A technician releases a power supply by pushing this grip sideways with the thumb, with 13 N as a rule and 50 N at worst.

It sits on the tang of a sprung steel strip 1 mm thick and 4.8 mm high. Measured forward from the module's front face, the tang runs from a crank, whose front side is at 7.6 mm, to its tip at 26.5 mm. It has two 1.8 mm holes, at 14 and 21.5 mm. The thumb pushes on the tang's left face.

A cord plug may hang above, with its underside 3.6 mm over the tang's middle line. Nothing may reach more than 32 mm from the front face. The grip is beside a mains inlet, so it must not feed a fire. It must never work loose. We build 20,000 a year, one grip each.

The grip must never come off, so I mould it over the tang in flame-retardant PC-ABS. The plastic runs through both holes and locks itself there, with no clip or glue.

It is 20.5 mm long, 6.8 mm high and 4 mm thick. That leaves 1.5 mm of plastic on each face of the strip, 1 mm above and below it and 1.7 mm beyond its tip. The top is 3.4 mm over the tang's middle, so it passes only 0.2 mm under the plug, and the end stands 28.2 mm from the front face.

The mould parts along the middle of the strip, and both halves taper by 1° from there to release. Three ribs, 0.7 mm high and 5 mm apart, stand across the push face and give the thumb a hold. Their sloping flanks leave the mould in the same direction.

The part in CadQuery (millimetres):

```python
"""Latch grip."""

import cadquery as cq

LEAF = 1
LEAF_R = 1.5  # the least that this strip bends to
THUMB_HEIGHT, TANG = 6.8, 4.8  # grip and tang lie under a plug up to 34 high
CRANK_Y, THUMB_X, THUMB_YS, THUMB = 7.1, -28, (7.7, 28.2), 4
RIB_PITCH, RIB_Y, RIB_WIDTH, RIB_HEIGHT = 5, 19.5, 2.8, 0.7
KEY_HOLE, KEY_HOLE_YS, TIP_Y = 1.8, (14, 21.5), 26.5  # the grip keys through the tang
DRAFT = 1


def about(middle, size):
    return middle - size / 2, middle + size / 2


def make_latch():
    """z = 0 is the middle of the tang."""
    (left, right), (rear, front) = about(THUMB_X, LEAF), about(CRANK_Y, LEAF)
    bend_x, bend_y = left - LEAF_R, front + LEAF_R
    crank_x = bend_x - LEAF
    key_holes = (
        cq.Workplane("YZ", origin=(THUMB_X, 0, 0))
        .pushPoints([(y, 0) for y in KEY_HOLE_YS])
        .circle(KEY_HOLE / 2)
        .extrude(LEAF, both=True)
    )
    return (
        cq.Workplane("XY")
        .moveTo(crank_x, rear)
        .lineTo(bend_x, rear)
        .tangentArcPoint((right, bend_y), relative=False)
        .lineTo(right, TIP_Y)
        .lineTo(left, TIP_Y)
        .lineTo(left, bend_y)
        .tangentArcPoint((bend_x, front), relative=False)
        .lineTo(crank_x, front)
        .close()
        .extrude(TANG / 2, both=True)
        .cut(key_holes)
    )


face = THUMB_X - THUMB / 2
outline = cq.Sketch().rect(THUMB_YS[1] - THUMB_YS[0], THUMB_HEIGHT).vertices().fillet(1)
grip = (
    cq.Workplane("YZ", origin=(THUMB_X, sum(THUMB_YS) / 2, 0))
    .placeSketch(outline)
    .extrude(THUMB / 2, both=True, taper=DRAFT)
)
ribs = (
    cq.Workplane("YZ", origin=(face, RIB_Y, 0))
    .rarray(RIB_PITCH, 1, 3, 1)
    .slot2D(TANG, RIB_WIDTH, 90)
    .extrude(-RIB_HEIGHT, taper=40)
)

result = grip.union(ribs).cut(make_latch())
```
